Two cooking rings hinge on one pin, 500,000 a year, and lift out of the cooker with it for washing; they must never go back upside down. Measured from the pin's middle, the lower ring's two arms lie at 5 to 9 mm on each side with 4 mm holes, and the pin is to be fast in them. The upper ring turns on it at 9.4 to 13.6 mm, in holes 5.8 mm wide on the right and 4.3 on the left. Open forks with slots of the same two widths hold it at 14 to 17.4 mm, the lid's channels, 6.3 and 4.8 mm wide, begin at 18.4, and other pins block the way at 21.5. A 50 N press on the ring's handle lifts the pin with about 9 N.

Loads are small, so the shape follows from assembly and refitting. The pin has two diameters, 5.45 mm on the right and 3.95 mm on the left. The thick end cannot enter the 4.3 mm fork, so the rings fit one way only.

The step between them, 9 mm from the middle, is also the assembly stop. The pin goes in from the right until its shoulder meets the lower ring's arm. Next to the shoulder a 4 mm length is knurled to 4.1 mm and grips in that arm's 4 mm hole; the rest of the thin shank slides through freely.

At 42.4 mm long, the pin reaches about 2.8 mm into each channel and leaves 0.3 mm to the neighbouring pins. Rounded ends help it down past those pins when the rings go back.

I choose 304 stainless, since it is washed with the rings. The thin shank is extruded and the thick end upset in one cold-heading die, then the knurl is rolled.

The part in FreeCAD (millimetres):

```python
"""Ring pin."""

import FreeCAD as App
import Part
from FreeCAD import Vector

KNURL = 0.1
PIN_D, PIN_THIN, PIN_L, PIN_SHOULDER, PIN_KNURL, PIN_PLAY = 5.5, 4, 42.4, 9, 4, 0.05
ROUND = 0.4

thick, thin, knurl, end, start = (PIN_D - PIN_PLAY) / 2, (PIN_THIN - PIN_PLAY) / 2, (PIN_THIN + KNURL) / 2, PIN_L / 2, PIN_SHOULDER - PIN_KNURL

shank = Part.makeCylinder(thin, start - 0.3 + end, Vector(0, 0, -end))
shank = shank.makeFillet(ROUND, [e for e in shank.Edges if e.BoundBox.ZMax < -end + ROUND])

lead_in = Part.makeCone(thin, knurl, 0.3, Vector(0, 0, start - 0.3))
grip = Part.makeCylinder(knurl, PIN_KNURL, Vector(0, 0, start))

head = Part.makeCylinder(thick, end - PIN_SHOULDER, Vector(0, 0, PIN_SHOULDER))
head = head.makeFillet(ROUND, [e for e in head.Edges if e.BoundBox.ZMin > end - ROUND])

result = shank.multiFuse([lead_in, grip, head]).removeSplitter()
Part.show(result)
```
